Under each motor of a spraying drone hangs a rod with a spray head. This bracket is its hinge. Datum: the arm tube's axis under the rotor's centre; x points outward, y across.

- Above: a flat keel 38 mm under the axis, 32 mm wide, from x -42 to 35. It has M5 threads at x -22 and 12.
- Rod: a tongue 14 mm thick and 22 mm wide, turning on an M6 bolt at x -5, 73 mm under the axis. The tongue's top stands 12 mm above the bolt. Its outer corner is square and must stop the rod when it hangs; its inner corner is rounded to a 13 mm radius, for the swing.
- It swings 90 degrees inward. A hand lever on the +y end of the bolt must lock it at any angle; the rod's weight asks 1.8 N m.
- Hose: 8 mm, in a rubber bush for an 11 mm hole, 14 mm long, along x at y -30, 46 mm under the axis.
- Spray and vibration.
- 1,600 a year.

A hand lever can lock the rod only if the cheeks close easily. The slot is 14.08 mm wide, so they must move 0.08 mm. A cheek 6 mm thick and 22 mm wide that bends only from the slot's roof, 12 mm above the bolt, would take about 3.7 kN. I run a 1.6 mm saw cut up beside one cheek, which frees it for 28 mm. Bending force falls with the cube of the length, so it now needs about 290 N, and the rest of the lever's force grips the tongue.

The slot's roof lies 12 mm above the bolt. The top of the tongue meets it there, and its square outer corner stops the hanging rod. The rounded inner corner passes under the roof when the rod swings inward; a square one would need 16.3 mm.

A 6 mm plate carries the clevis, with two M5 clearance holes to the keel. The hose eye grows from the plate on the -y side, away from the lever, which can then turn all round. Clevis, plate and eye come from one 6061 block in three set-ups, so no small joint can shake loose, and the piece is anodised.

The part in build123d (millimetres):

```python
"""Rod bracket. A saw cut frees one cheek, so that the lever closes it on the tongue with little force."""

from collections import namedtuple
from build123d import *

X, Y, Z = Vector(1, 0, 0), Vector(0, 1, 0), Vector(0, 0, 1)
UP = (Align.CENTER, Align.CENTER, Align.MIN)
PITCH = {3: 0.5, 4: 0.7, 5: 0.8, 6: 1.0, 8: 1.25, 16: 1.5, 24: 1.5, 33: 2}
CLEAR = {3: 3.4, 4: 4.5, 5: 5.5, 6: 6.6, 8: 8.4}
Bore = namedtuple("Bore", "at way d depth kind", defaults=["drill"])
SIDE_R = 6.5
KEEL_W = 32
KEEL_Z = -38
ROD_X, ROD_Z = -5, -73
BRACKET_IN, BRACKET_OUT, BRACKET_T, BRACKET_SCREW_X = -46, 24, 6, (-22, 12)
CLEVIS_R, CLEVIS_W, CLEVIS_ROOF, ROD_TONGUE = 11, 26, 12, 14
CLEVIS_GAP = ROD_TONGUE + 0.08
CHEEK_SLIT = 1.6
CHEEK_ROOT = KEEL_Z - BRACKET_T - 1
EYE_L, EYE_Y, EYE_H, EYE_D = 14, -30, 16, 11
EYE_Z = KEEL_Z - EYE_H / 2
BRACKET_HOLES = ([Bore((x, 0, KEEL_Z - BRACKET_T), Z, CLEAR[5], BRACKET_T) for x in BRACKET_SCREW_X]
                 + [Bore((ROD_X, -CLEVIS_W / 2, ROD_Z), Y, 6.1, CLEVIS_W), Bore((BRACKET_IN, EYE_Y, EYE_Z), X, EYE_D, EYE_L)])


def outline(points):
    """A closed sketch through (x, y) or (x, y, corner radius)."""
    if sum(a[0] * b[1] - a[1] * b[0] for a, b in zip(points, points[1:] + points[:1])) < 0:
        points = points[::-1]
    with BuildSketch() as sketch:
        Polygon(*[p[:2] for p in points], align=None)
        for x, y, radius in (p for p in points if len(p) == 3):
            fillet(sketch.vertices().sort_by_distance((x, y, 0))[0], radius)
    return sketch.sketch


def prism(shape, axis, start, end, mode=Mode.ADD):
    """Extrudes a sketch or an outline: (y, z) along "x", (x, z) along "y", (x, y) along "z"."""
    plane, way = {"x": (Plane.YZ.offset(start), X), "y": (Plane.XZ.offset(-start), Y), "z": (Plane.XY.offset(start), Z)}[axis]
    return extrude(plane * (outline(shape) if isinstance(shape, list) else shape), end - start, dir=way, mode=mode)


def rod(start, way, d, length, mode=Mode.ADD):
    with Locations(Plane(start, z_dir=way)):
        Cylinder(d / 2, length, align=UP, mode=mode)


def block(xs, ys, zs, mode=Mode.ADD):
    with Locations((sum(xs) / 2, sum(ys) / 2, sum(zs) / 2)):
        Box(abs(xs[1] - xs[0]), abs(ys[1] - ys[0]), abs(zs[1] - zs[0]), mode=mode)


def span(width, middle=0):
    return middle - width / 2, middle + width / 2


def tap_drill(d):
    return round(d - PITCH[d] + 0.01, 1)


def ream_drill(d):
    return round(d - 0.2, 1)


def cut_holes(holes):
    for hole in holes:
        if hole.kind == "lead-in":
            with Locations(Plane(hole.at, z_dir=hole.way)):
                Cone(hole.d / 2 + hole.depth, hole.d / 2 - hole.depth, 2 * hole.depth, align=UP, mode=Mode.SUBTRACT)
        else:
            rod(hole.at, hole.way, hole.d, hole.depth, Mode.SUBTRACT)
        if hole.kind == "tap":
            rod(hole.at, hole.way, tap_drill(hole.d), hole.depth + 3 * PITCH[hole.d], Mode.SUBTRACT)
        if hole.kind == "blind ream":
            rod(hole.at, hole.way, ream_drill(hole.d), hole.depth + 1, Mode.SUBTRACT)


low, eye = KEEL_Z - BRACKET_T, span(EYE_H, EYE_Y)
with BuildPart() as bracket:
    prism([(BRACKET_IN, KEEL_W / 2, 3), (BRACKET_IN, eye[0]), (BRACKET_IN + EYE_L, eye[0]), (BRACKET_IN + EYE_L, -KEEL_W / 2, SIDE_R),
           (BRACKET_OUT, -KEEL_W / 2, 3), (BRACKET_OUT, KEEL_W / 2, 3)], "z", low, KEEL_Z)
    block((BRACKET_IN, BRACKET_IN + EYE_L), (eye[0], eye[1] - 0.5), (KEEL_Z - EYE_H, low))
    block(span(2 * CLEVIS_R, ROD_X), span(CLEVIS_W), (ROD_Z, low))
    rod((ROD_X, -CLEVIS_W / 2, ROD_Z), Y, 2 * CLEVIS_R, CLEVIS_W)
    block(span(2 * CLEVIS_R, ROD_X), span(CLEVIS_GAP), (ROD_Z - CLEVIS_R, ROD_Z + CLEVIS_ROOF), Mode.SUBTRACT)
    block(span(2 * CLEVIS_R, ROD_X), (-CLEVIS_GAP / 2, CHEEK_SLIT - CLEVIS_GAP / 2), (ROD_Z, CHEEK_ROOT), Mode.SUBTRACT)
    cut_holes(BRACKET_HOLES)

result = bracket.part
```
